Four a year, for left and right of a passenger seat in a light aircraft: the cheek that ties pan, back and harness together.

Origin: the corner where the pan's underside meets the back's rear face; X forward, Z up. Pan and back are 2 mm aluminium 5052. The pan runs forward to X 420, under a 50 mm cushion. The back leans 12° to the rear and is 820 mm long, with a cushion of the same thickness. A 30 mm square aluminium bar for the shoulder straps crosses behind the back and ends on the cheek, centred at (−138, 577). A 20 mm square tube runs down the cheek's outside from there to (350, 5). The lap belt's M10 bolt is at (130, 18), and its strap leaves upwards.

In a hard stop the bar brings 1.2 kN forward to each cheek, and the belt 1.8 kN. Belts and clothing rub along the edges.

The cheek works as a web: the tube outside takes the length load from the bar, and the plate holds bar, back and pan in one plane. So 2 mm of 5052-H32 is enough, welded to sheet of the same alloy. It is flat and laser-cut, and one blank serves both sides.

At the belt's bolt, 1.8 kN on 10 × 2 mm is 90 MPa of bearing. The 11 mm hole has 28 mm of plate above it, where the strap pulls.

Along the pan the top edge is level with the cushion, so that it doesn't press into a leg. Up the back it stays 5 to 12 mm behind the cushion's face as far as the shoulders, then narrows. Behind the back it reaches past the bar, so the bar's whole end can be welded. It reaches 8 mm below the pan. All corners are rounded to 8 mm for belts and clothing. That shapes only the outline: along it the laser leaves the plate's edges square, and they would chafe the belts. So after cutting and before welding, the whole outline is rounded by 0.9 mm on both faces, which leaves only 0.2 mm of the 2 mm edge flat. The bolt's hole isn't rounded, and keeps its 2 mm of bearing.

The model, in build123d:

```python
"""Seat side. The brief's origin lies at X 770, Z 520 here; Y is 0 at the middle of the plate's thickness."""

import math
from build123d import *

BEND_K = 0.38  # neutral line of sheet that is bent round one thickness
SEAT_T = 2
SEAT_Z = 520
SEAT_XS = (770, 1190)
SEAT_BACK = 820
SEAT_RECLINE = 12
SEAT_SIDE_T = 2
SEAT_SIDE_EDGE = 0.9  # rounding along the outline, on both faces, for belts and clothing
HARNESS_BAR = 30
CUSHION_T = 50
STRAP_TOP = 608
LAP_BELT_AT = (900, 538)
CLEAR = {3: 3.4, 4: 4.5, 5: 5.5, 6: 6.6, 8: 9, 10: 11}  # ISO 273 medium
X, Y, Z = Vector(1, 0, 0), Vector(0, 1, 0), Vector(0, 0, 1)


def allowance(angle, t):
    return math.radians(abs(angle)) * t * (1 + BEND_K)


def folded(flat, t, bends=(), at=Plane.XY):
    """Sheet cut to the flat and folded round one thickness. Each bend is (from, to, angle); its flange lies to the left, and the outer ones come first."""
    sheet = extrude(flat, t, dir=Z, mode=Mode.PRIVATE)
    for a, b, angle in bends:
        along = (Vector(*b) - Vector(*a)).normalized()
        out, width = Z.cross(along), allowance(angle, t)
        start = Plane(Vector(*a) - out * width / 2, z_dir=out)
        hinge = Axis(start.origin + Z * (2 * t if angle > 0 else -t), along * math.copysign(1, angle))
        flange = split(sheet, start.offset(width), mode=Mode.PRIVATE).translate(-out * width).rotate(hinge, abs(angle))
        with BuildPart(mode=Mode.PRIVATE) as bent:
            add(sheet)
            split(bisect_by=start, keep=Keep.BOTTOM)
            revolve([face for face in bent.faces().filter_by(start) if start.contains(face.center(), 1e-4)], hinge, abs(angle))
            add(flange)
        sheet = bent.part
    with BuildPart(mode=Mode.PRIVATE) as piece:
        add(at.location * sheet)
    return piece.part


BACK_PLANE = Plane((SEAT_XS[0], 0, SEAT_Z), x_dir=Y, z_dir=X.rotate(Axis.Y, -SEAT_RECLINE))  # rear face of the seat's back; Y runs up it


def seat_side_sheet():
    (rear, front), low, high = SEAT_XS, SEAT_Z - 8, SEAT_Z + SEAT_T + CUSHION_T
    edge = [(STRAP_TOP - 90, 40), (STRAP_TOP, 40), (SEAT_BACK - 60, 12), (SEAT_BACK - 60, -15), (STRAP_TOP + 10, -HARNESS_BAR - 6)]
    top = [BACK_PLANE.from_local_coords((0, up, depth)) for up, depth in edge]
    with BuildSketch() as flat:
        Polygon((rear - 30, low), (front - 30, low), (front - 30, high), (rear + 90, high), (rear + 20, SEAT_Z + 130), *((p.X, p.Z) for p in top), align=None)
        fillet(flat.vertices(), 8)
        with Locations(LAP_BELT_AT):
            Circle(CLEAR[10] / 2, mode=Mode.SUBTRACT)
    return flat.sketch, SEAT_SIDE_T, [], Plane.XZ.offset(-SEAT_SIDE_T / 2)


def make_seat_side():
    plate = folded(*seat_side_sheet())
    with BuildPart() as side:
        add(plate)
        # only the outline; the bolt bears on the hole's whole depth
        fillet([edge for face in side.faces().filter_by(Axis.Y) for edge in face.outer_wire().edges()], SEAT_SIDE_EDGE)
    return side.part


result = make_seat_side()
```
